When power fails, a sprung pin must catch the motor shaft of a robot joint, turning at up to 3,000 rpm. Design the wheel that it catches. The wheel runs freely on a Ø24.94 shaft, gripped between two friction washers of 25.2 x 36 mm, which let it slip at 4.1 N m. The pin stands parallel to the shaft, 28.2 mm from its axis. Its collar is Ø9 and 1.8 mm high, and needs 3.8 ms to rise fully into a gap. Above the collar the pin goes on as a Ø3 rod, up past the wheel. When the pin is down, the wheel has to pass over the collar and clear the rod. A joint at rest may sag by no more than 1.5° before it is caught; its gear is 100:1. We need 150 a year, and they run dry.

The pin has to find a wide gap, so few and narrow spokes are best. At 100:1, three spokes let a joint at rest sag 120° / 100 = 1.2° at most.

The spokes reach out to 26 mm, 0.7 mm short of the pin's rod, and overlap the collar by 2.3 mm. They taper from 7 to 4 mm, and at the tip block about 25° of every 120°. The collar is thus free for over 90°, or 5 ms at 3,000 rpm, against the 3.8 ms it needs.

Once the pin has stopped the wheel, the clutch limits the force to 4.1 N m / 24.9 mm = 165 N. Some 7 mm out from the hub, on a root 6.7 mm wide and 1.52 mm thick, that makes about 100 MPa. Fillets of 2 mm ease the root.

The first blow is far harder, as the clutch can't soften the wheel's own mass. Its 8 g, or 2.3 kg mm², carry 0.11 J at 3,000 rpm, and a spoke springs back from only some 0.035 J before its root yields at about 1,000 MPa. The pin and the hub take a share, but a catch at full speed may still bend or dent a spoke. Before the batch is cut, a sample must be caught at 3,000 rpm, again and again, and its spokes and the pin checked.

The hub is Ø36, as large as the friction washers, with a Ø25.2 hole. Hard stainless spring strip 301 is chosen for the blows on its edges; it is laser cut, then tumbled.

The model, in CadQuery:

```python
"""Large brake star."""

import math
import cadquery as cq

SKIN = 1.52

shaft = 12.5
star = 26
lining = 36  # across the friction washers

STAR_SPOKES, SPOKE = 3, (7, 4)  # spoke: its width at root and tip
PACK_PLAY = 0.2


def make_brake_star():
    """Narrow spokes leave the pin's collar free for 90 degrees or more of every 120: 5 ms at 3000 rpm, where it needs 3.8 ms to rise fully into a gap."""
    hub, (root, tip) = lining / 2, SPOKE
    spoke = (
        cq.Workplane("XY")
        .polyline([(hub - 1, -root / 2), (star, -tip / 2), (star, tip / 2), (hub - 1, root / 2)])
        .close()
        .extrude(SKIN)
        .edges("|Z and >X")
        .fillet(0.5)
    )
    body = cq.Workplane("XY").circle(hub).extrude(SKIN)
    for k in range(STAR_SPOKES):
        body = body.union(spoke.rotate((0, 0, 0), (0, 0, 1), k * 360 / STAR_SPOKES))
    body = (
        body.edges("|Z")
        .filter(lambda edge: abs(math.hypot(edge.Center().x, edge.Center().y) - hub) < 0.01)
        .fillet(2)
    )
    return body.cut(cq.Workplane("XY").circle(shaft + PACK_PLAY / 2).extrude(SKIN))


result = make_brake_star()
```
